Needed: 6,000 strips a year that clamp the edges of two neighbouring roof sheets on to a rafter and keep rain out of the joint.

Heights are from the floor of the rafter's raised channel, lengths from the gutter's ledge root.

- The channel is 11 mm wide inside and 15 mm high. Each wall has three rows of teeth, 0.9 mm high, with flat undersides 3, 6 and 9 mm up.
- The sheets' tops lie at 15.5 mm. Between strip and sheet runs a seal, 24 mm either side of centre, to be pressed to 3.5 mm. It has a barbed foot, neck 4.8 and barb 6.
- A rubber flap crosses the high end, its underside 24.1 mm up, and wants light pressure.
- The strip covers lengths from -16 to 2,984. The rafter has pilots for 4.2 mm screws at 150, 1,494 and 2,838. Under each of their heads lies a bonded sealing washer, 9 mm across. A sheet stopper is screwed on top at 8.

Wind lifts the sheets with 0.5 N per millimetre of strip. Fully exposed to weather.

The strip has to hold seals along 3 m and resist lift, so it is extruded in 6063-T6, sawn to 3,000 mm, drilled in a jig and powder coated.

A top plate 60 mm wide and 2 mm thick has its upper face 25 mm above the channel's floor, which presses the flap by 0.9 mm. Under each edge a T-groove holds a seal, with its mouth at 19 mm. That leaves the 3.5 mm the seal needs.

Two legs 1.1 mm thick stand on the channel's floor, so they set the squeeze however hard the screws are driven. Their barbs pass the lowest teeth and catch 0.5 mm behind them, with 0.5 mm of play, and hold the strip between screws. The strip runs on over the middle screw, which without the barbs' help would take 1.25 times the lift of 1,344 mm of strip, or 0.84 kN. It holds about 1.1 kN in the channel's 2 mm floor. The three clearance holes are 5.2 mm; a 3.3 mm pilot near the low end takes the stopper's screw.

The model, in OpenSCAD:

```openscad
// Cover strip. x runs up the slope from its low end, 16 before the gutter's ledge root; z is 98 at the floor of the rafter's channel.

$fn = 96;
eps = 0.01;

PILOT = 3.3;  // a fitter would drill the pilots through the clearance holes; here a jig does
CLEAR = 5.2;
SCREW_END = 150;
RAFTER = 2988;
RAFTER_W = 60;
SPINE_W = 15;
SPINE_WALL = 2;
SPINE_FLOOR = 98;
TOOTH = 0.9;
TOOTH_LAND = 0.4;
BARB_H = 2.5;
LEG_T = 1.1;
LEG_PLAY = 0.25;
CATCH = 0.5;
SEAL_Y = 24;
GROOVE = [12, 4];
GROOVE_ROOM = [8.4, 2.2];
GROOVE_MOUTH = 4.4;
SHEET_START = -12;
TAPE = 0.2;
RIM_T = 0.8;
RIM_ROOM = 3;
NOSE = SHEET_START - TAPE - RIM_ROOM - RIM_T;
COVER = 3000;
COVER_T = 2;
COVER_TOP = 123;
STOPPER_SCREW = 24;

// Even steps from start to end.
function spread(start, end, count) =
    [for (i = [0 : count - 1]) start + (end - start) * i / (count - 1)];

COVER_SCREWS = [for (s = spread(SCREW_END, RAFTER - SCREW_END, 3)) [s - NOSE, 0]];
STOPPER_SCREWS = [[STOPPER_SCREW, 0]];

SPINE_IN = SPINE_W / 2 - SPINE_WALL;
UPPER_MOUTH = COVER_TOP - COVER_T - GROOVE[1];

under = COVER_TOP - COVER_T;
leg = SPINE_IN - TOOTH - LEG_PLAY;
barb = SPINE_IN - TOOTH + CATCH;
back = SPINE_FLOOR + BARB_H;
lip = under - GROOVE_ROOM[1];

// one half of the section, from the top edge round to the inside of the leg
half = [
    // the rounded top edge
    for (a = [90 : -360 / $fn : 0])
        [RAFTER_W / 2 - COVER_T + COVER_T * cos(a), COVER_TOP - COVER_T + COVER_T * sin(a)],
    [RAFTER_W / 2, UPPER_MOUTH],
    // the T-slot for the seal, open downwards
    [SEAL_Y + GROOVE_MOUTH / 2, UPPER_MOUTH],
    [SEAL_Y + GROOVE_MOUTH / 2, lip],
    [SEAL_Y + GROOVE_ROOM[0] / 2, lip],
    [SEAL_Y + GROOVE_ROOM[0] / 2, under],
    [SEAL_Y - GROOVE_ROOM[0] / 2, under],
    [SEAL_Y - GROOVE_ROOM[0] / 2, lip],
    [SEAL_Y - GROOVE_MOUTH / 2, lip],
    [SEAL_Y - GROOVE_MOUTH / 2, UPPER_MOUTH],
    [SEAL_Y - GROOVE[0] / 2, UPPER_MOUTH],
    [SEAL_Y - GROOVE[0] / 2, under],
    // the leg and its barb
    [leg, under],
    [leg, back],
    [barb, back],
    [barb, back - TOOTH_LAND],
    [leg, SPINE_FLOOR],
    [leg - LEG_T, SPINE_FLOOR],
    [leg - LEG_T, under],
];

module part() {
    rotate([90, 0, 90])
        linear_extrude(COVER)
            polygon(concat(half, [for (i = [len(half) - 1 : -1 : 0]) [-half[i][0], half[i][1]]]));
}

module holes(points, d) {
    for (p = points)
        translate([p[0], p[1], under - eps])
            cylinder(d = d, h = COVER_T + 2 * eps);
}

difference() {
    part();
    holes(COVER_SCREWS, CLEAR);
    holes(STOPPER_SCREWS, PILOT);
}
```
